- Joins two neighbouring battery cells in series, at the lower end of a five-cell drone pack.
- Datum: the pack's axis, where the fifth cell stands.
- The two cells, 18.4 mm across, are centred at (14.55, 14.55) and (14.55, -14.55). They rest on this part and are spot-welded to it.
- Between them the case's wall comes in to x = 9.7, from y = -5.15 to 5.15.
- The middle cell's contact has a 3.5 mm radius pad on it, at another voltage. An insulating ring covers that cell's end from radius 5 to 8.75. Of the two joined cells, the one that stands on its plus button has the same ring, between its can, which is minus, and this part.
- An insulated 2 mm lead passes at (6.1, 8.4).
- Current: 10 to 11 A for most of a flight, 34 A at full thrust.
- A 0.8 mm sensing lead is soldered on.
- 500 a year.

A straight strap between the cells would cut through the case's wall, so this one goes round it. It bends inward to x = 7.2 and passes under the middle cell's insulating ring. There it keeps 0.9 mm from the wall and 2.1 mm from the live pad.

The strap is 3.2 mm wide, which just lets the 2 mm lead past, and 0.3 mm thick. Over 34 mm of copper that is 0.6 mΩ, or 0.7 W at 34 A. With its ends held at cell temperature, the middle runs 0.7 × 0.034 ÷ (8 × 390 × 0.96e-6) = 8 K warmer. Plain nickel strip of the same size would run some 140 K warmer, so the metal is copper, with nickel plating for the spot welds.

Round pads of 7 mm give the welding tips room on each cell. The outline is flat and laser-cut, so it needs no press tool.

The part in build123d (millimetres):

```python
"""Cell link."""

from build123d import *

CELL_AT = 14.55
LINK_T, LINK_W, LINK_PAD = 0.3, 3.2, 7
LINK_KNEE = (7.2, 5.2)


def strap_outline(points, pads, width=LINK_W):
    """A strap through these points, with a pad on each cell."""
    with BuildSketch() as strap:
        for a, b in zip(points, points[1:]):
            SlotCenterPoint(((a[0] + b[0]) / 2, (a[1] + b[1]) / 2), b, width)
        with Locations(*pads):
            Circle(LINK_PAD / 2)
    return strap.sketch


def link_outline(knee=LINK_KNEE, width=LINK_W):
    """Joins two neighbouring cells, round the inside of the case's wall between them."""
    (x, y), ends = knee, [(CELL_AT, -CELL_AT), (CELL_AT, CELL_AT)]
    return strap_outline([ends[0], (x, -y), (x, y), ends[1]], ends, width)


with BuildPart() as link:
    extrude(link_outline(), amount=LINK_T)

result = link.part
```
